- A crossbar for a children's building kit. In this car one joins the chassis to the cab, and another crosses the cab's front as a visor.
- The chassis' end face and the cab's front face are parallel and 10 mm apart; the bar fills the gap.
- Between chassis and cab, pegs enter from both faces on the same axes, 20 mm to either side of the car's middle; the visor is pegged from behind only. Each goes 4.8 mm deep. Its shank is 8.08 mm, its sprung ring 8.2 mm from 3.8 mm depth on, and its collar 8.6 mm at the face.
- Chassis and cab are both 50 mm wide; the bar shouldn't stand out beyond them.
- Other models use any 10 mm step along it.
- Each peg is pushed in with about 45 N and may take 72 N to pull out. The car itself weighs only 2 N.
- 100,000 a year, for indoor play.

Two pegs meet nose to nose in one hole: 2 × 4.8 = 9.6 mm, which a 10 mm bar just holds. That makes the rod 10 mm square and 50 mm long, with five 8 mm through holes at 10 mm pitch, of which this car uses the outer two.

Moulded ABS is stiff enough for the 1 mm left beside each hole. All holes run the same way, so a plain two-plate mould does without slides. It parts at half height, and both faces come out alike.

Each hole has a 0.35 mm chamfer for the peg's collar and narrows to 8 mm at 2.4 mm depth, where the shank grips. From 3.8 mm it widens to 8.11 mm, so the ring springs out a little and holds the peg.

Between neighbouring holes, small triangular pockets 3.9 mm deep are cored from both faces, where the plastic would otherwise be thickest.

The part in CadQuery (millimetres):

```python
"""Five-hole rod."""

import math
import cadquery as cq

GRID = 10
HALF = GRID / 2
DRAFT = 0.6
HOLE = 8
SLOPE = math.tan(math.radians(DRAFT))
HOLE_CHAMFER, HOLE_LAND = 0.35, 2.4  # at this depth a hole has its size
RING_AT, RING_GROOVE = 3.8, 8.11  # from this depth it widens for the ring of a peg
NOOK = (3.0, 2.0, 3.85)  # three-cornered core-outs between holes: base, apex and base from the row's middle
NOOK_DEEP = 3.9


def hole_mouth():
    """Radius and depth of a hole from its face down."""
    r, c = HOLE / 2, HOLE_CHAMFER
    return [
        (0, 0),
        (r + c, 0),
        (r + (HOLE_LAND - c) * SLOPE, c),
        (r, HOLE_LAND),
        (r, RING_AT - 0.3),
        (RING_GROOVE / 2, RING_AT),
    ]


def through_hole():
    mouth = hole_mouth()
    profile = [(r, HALF - depth) for r, depth in mouth] + [(r, depth - HALF) for r, depth in mouth[::-1]]
    return cq.Workplane("XZ").polyline(profile).close().revolve(360, (0, 0, 0), (0, 1, 0))


def core_nooks(places):
    """Two triangles at each place along the row where two holes meet, cored from the top."""
    base, near, far = NOOK
    cores = cq.Workplane("XY", origin=(0, 0, HALF))
    for x in places:
        for side in (1, -1):
            cores = cores.polyline(
                [(x, side * near), (x + side * base / 2, side * far), (x - side * base / 2, side * far)]
            ).close()
    return cores.extrude(-NOOK_DEEP, taper=DRAFT)


def row(cells):
    return [(k - (cells - 1) / 2) * GRID for k in range(cells)]


rod = cq.Workplane("XY").rect(5 * GRID, GRID).extrude(HALF, both=True, taper=DRAFT)

hole = through_hole()
for x in row(5):
    rod = rod.cut(hole.translate((x, 0, 0)))

nooks = core_nooks(row(4))
rod = rod.cut(nooks).cut(nooks.mirror("XY"))

result = rod
```
